On the front of a rover's mast a small box keeps sand and knocks off a lidar interface and a terminal block. Its back plate exists; you design what closes it from the front. Datum: the middle of the back plate's rear face, x across, z up, depth forward, in mm.

The plate is 217 wide and 115 high. Lips at both sides run forward, with outer faces at x ±108.5, and hold M4 nuts at depth 16, z ±36. The plate's upper and lower edges have no lips; foam strips 1.5 thick, squeezed to 1, are to seal there.

The units inside reach 39.5 forward, and their cables need some room beyond. A beam passes above at z 64, and the deck lies at z -69. The piece comes off forwards for service, and it should be white so that it shows in camera images. Five a year.

This is a five-sided lid, and at five a year I fold it from one 1.5 mm sheet of 5052, with no welding.

It measures 220 x 120 mm outside. Inside it's 217 mm wide, the same as across the lips, so there's no play, and about 0.1 mm of coating on each side makes it 0.2 mm tight. The sides spring out that far under a light push and go over the lips. The top and bottom lie 1 mm off the plate's edges, which is the squeezed foam. The top stays 4 mm under the beam. A depth of 57 mm leaves 16 mm in front of the units for cables.

Four sides fold back from the face. Near the bends they are narrower, so the folds don't collide, and a 2 mm relief hole sits at each corner. Behind the bends they widen until neighbouring sides nearly meet. That leaves slits of about half a millimetre, and an opening of about 4 mm in each front corner. With these left open, the box would stop most of a splash of sand, but it wouldn't keep sand off the units. So after coating, I have the four corner openings and the slits filled with white neutral-cure silicone, wiped flush inside so that the lips still pass. It stretches with the sides when they spring out 0.1 mm each, and it stays on the cover when that comes off. The corners are then closed to sand, and the lips and the foam close the rear.

Two 4.5 mm holes on the left and two on the right take the M4 screws, so the face stays plain. White powder coating finishes it.

The model, in CadQuery:

```python
"""Box cover. The white box: a face with four folded sides, which widen behind their bends to narrow the gaps at the corners; silicone fills these after coating. Depth runs forward along -y."""

import cadquery as cq

CLEAR = {3: 3.4, 4: 4.5, 5: 5.5, 6: 6.6, 8: 9}  # clearance holes
THIN, THIN_R = 1.5, 2  # light sheet and its inside bend radius
THIN_BEND = THIN + THIN_R
BOX_W = 220
BOX_H = 120
BOX_DEPTH = 57
BOX_SCREW_Y = -16
BOX_SCREW_Z = 36
SIDES = (-1, 1)


def folded(plane, width, length):
    """The face with two opposite sides, folded from one sheet. width: over the sides; length: along the bends."""
    w = width / 2
    return (
        cq.Workplane(plane)
        .moveTo(-w, 0)
        .lineTo(-w, THIN_BEND - BOX_DEPTH)
        .tangentArcPoint((THIN_BEND, -THIN_BEND))
        .lineTo(w - THIN_BEND, -BOX_DEPTH)
        .tangentArcPoint((THIN_BEND, THIN_BEND))
        .lineTo(w, 0)
        .lineTo(w - THIN, 0)
        .lineTo(w - THIN, THIN_BEND - BOX_DEPTH)
        .tangentArcPoint((-THIN_R, -THIN_R))
        .lineTo(THIN_BEND - w, THIN - BOX_DEPTH)
        .tangentArcPoint((-THIN_R, THIN_R))
        .lineTo(THIN - w, 0)
        .close()
        .extrude(length / 2, both=True)
    )


x, z, wing = BOX_W / 2, BOX_H / 2, BOX_DEPTH - THIN_BEND - 2
face_w, face_h = BOX_W - 2 * THIN_BEND, BOX_H - 2 * THIN_BEND
front = cq.Workplane("XZ", origin=(0, -BOX_DEPTH, 0))

cover = (
    front.rect(face_w, face_h)
    .extrude(-THIN)
    .union(folded("XY", BOX_W, face_h - 2))
    .union(folded("ZY", BOX_H, face_w - 2))
)
for s in SIDES:
    side = cq.Workplane("XY").box(THIN, wing, BOX_H - 2 * THIN - 0.8)
    cover = cover.union(side.translate((s * (x - THIN / 2), -wing / 2, 0)))
    side = cq.Workplane("XY").box(BOX_W - 2 * THIN - 0.8, wing, THIN)
    cover = cover.union(side.translate((0, -wing / 2, s * (z - THIN / 2))))

# corner reliefs
cover = cover.cut(front.rarray(face_w, face_h, 2, 2).circle(1).extrude(-THIN))

screws = (
    cq.Workplane("YZ")
    .pushPoints([(BOX_SCREW_Y, j * BOX_SCREW_Z) for j in SIDES])
    .circle(CLEAR[4] / 2)
    .extrude(x, both=True)
)
result = cover.cut(screws)
```
